An idler gear links two equal gears in the cheek of a robot's wrist. It needs a fixed pin to run on. Heights are in mm above the floor of the gear pocket.

- Below the floor: a reamed hole of 14, 16.5 deep, in cast aluminium.
- The gear runs on two ball bearings, 12 × 28 × 8, from 8 to 16 and from 17.2 to 25.2, with a shim between their inner rings. A 1 mm circlip holds them from above.
- A steel bridge, 4.76 thick, lies over the pocket from 30 up. Its reamed hole of 10 can support the pin's far end; it is fitted last.
- Both gears push the idler the same way, with 3.2 kN in all at the drive's peak, in either direction.
- Oil bath, no access once the wrist is shut.
- 2,000 a year.

Held only in the aluminium, the pin would pass 3.2 kN × 16.6 mm = 53 Nm into its hole. Using the bridge as a second support takes about 1 kN off and cuts that moment to some 19 Nm. The highest stress then lies under the gear, in the 12 mm seat: about 97 MPa, easy for 42CrMo4.

So the pin steps down from a collar to its free end. It has 14 mm pressed into the casting over 16 mm of length, a collar of 15.9 mm, 12 mm for the bearings and 10 mm for the bridge. Each part can be put on from the open end. The collar is 8 mm high and sets the bearings' height. A groove above them takes the circlip.

The 10 mm end stands a little above the bridge, so the hole is filled over its whole depth. I turn the pin from drawn bar and grind its three seats, as all of them are light press fits.

CAD program (CadQuery, mm):

```python
"""Idler pin. z runs along it toward the bridge; the floor of the gear pocket lies at z = 98."""

import cadquery as cq

LEAD_IN = 0.6
TIGHT = 0.012
SNUG = 0.024

BEARINGS = {"6001": (12, 28, 8)}
IDLER_CLIP_Z = 114
IDLER_CLIP_THICK = 1.2
IDLER_END = IDLER_CLIP_Z + IDLER_CLIP_THICK + BEARINGS["6001"][2]
POCKET_FLOOR = 98
CHEEK_FACE = 128
IDLER_ROOT, IDLER_TIP = 14, 10

# Lead-ins on outer edges. This pin has none on the collar's lower edge and at the top of the 12 mm seat, where the steps are about 1 mm high.
root = (
    cq.Workplane("XY", origin=(0, 0, 82))
    .circle((IDLER_ROOT + SNUG) / 2)
    .extrude(POCKET_FLOOR - 82)
    .faces("<Z").edges().chamfer(LEAD_IN)
)
collar = (
    cq.Workplane("XY", origin=(0, 0, POCKET_FLOOR))
    .circle(15.875 / 2)
    .extrude(106 - POCKET_FLOOR)
    .faces(">Z").edges().chamfer(LEAD_IN)
)
seat = (
    cq.Workplane("XY", origin=(0, 0, 106))
    .circle((12 + TIGHT / 2) / 2)
    .extrude(CHEEK_FACE - 0.1 - 106)
)
tip = (
    cq.Workplane("XY", origin=(0, 0, CHEEK_FACE - 0.1))
    .circle((IDLER_TIP + TIGHT) / 2)
    .extrude(6.1)
    .faces(">Z").edges().chamfer(LEAD_IN)
)
groove = (
    cq.Workplane("XY", origin=(0, 0, IDLER_END))
    .circle(10)
    .circle(11.5 / 2)
    .extrude(1.1)
)

result = root.union(collar).union(seat).union(tip).cut(groove)
```
